Three posts per brake, 9,000 a year, hold a fixed end plate at a set distance from a magnet's pole face. Between the two lie a lined disc, 5.8 mm thick, and a sliding armature, 7.8 mm thick. The air left over must be 0.2 mm, although both thicknesses vary from brake to brake.

The posts stand at 120° on a 96 mm circle. An M4 screw passes through each and clamps the end plate to the magnet. The disc turns inside them and is 86 mm across; the magnet's rim is at 108 mm. The armature slides along the posts and leans on them with about 80 N each when the brake holds; its slots will be cut to your diameter.

Length is what matters here: 5.8 + 7.8 + 0.2 = 13.8 mm. Holding the disc and armature tightly enough to guarantee the gap would cost more than sorting, so the posts are made in grades 0.04 mm apart. Each brake gets three of one grade, picked for its measured parts.

The diameter is 8 mm. On the 96 mm circle that leaves 1 mm to the disc and 2 mm to the magnet's rim. The 4.3 mm bore clears the M4 screw, and a ring of 36 mm² remains to take the clamping force, or 24 mm² at the chamfered end faces.

Free-cutting steel, 11SMnPb30, comes as bright bar of the finished diameter, so the sliding surface needs no machining. The lathe drills, parts off and faces to length. The ends have 0.3 mm chamfers, so that no burr spoils the gap.

The model, in build123d:

```python
"""Spacer."""

from build123d import *

WALL_X = 273
BRAKE_BODY_L = 32
BRAKE_GAP = 0.2
ARMATURE_T = 7.8
DISC_T = 2.8
LINING_T = 1.5
BRAKE_BODY_X = WALL_X - BRAKE_BODY_L
ARMATURE_X = BRAKE_BODY_X - BRAKE_GAP - ARMATURE_T
DISC_X = ARMATURE_X - LINING_T - DISC_T
SPACER_X = DISC_X - LINING_T
SPACER_L = BRAKE_BODY_X - SPACER_X
SPACER_D = 8
SPACER_BORE = 4.3
outer = SPACER_D
inner = SPACER_BORE
length = SPACER_L
edge = 0.3

with BuildPart() as part:
    with BuildSketch():
        Circle(outer / 2)
        Circle(inner / 2, mode=Mode.SUBTRACT)
    extrude(amount=length)
    if edge:
        chamfer(part.edges().filter_by(GeomType.CIRCLE), edge)

result = part.part
```
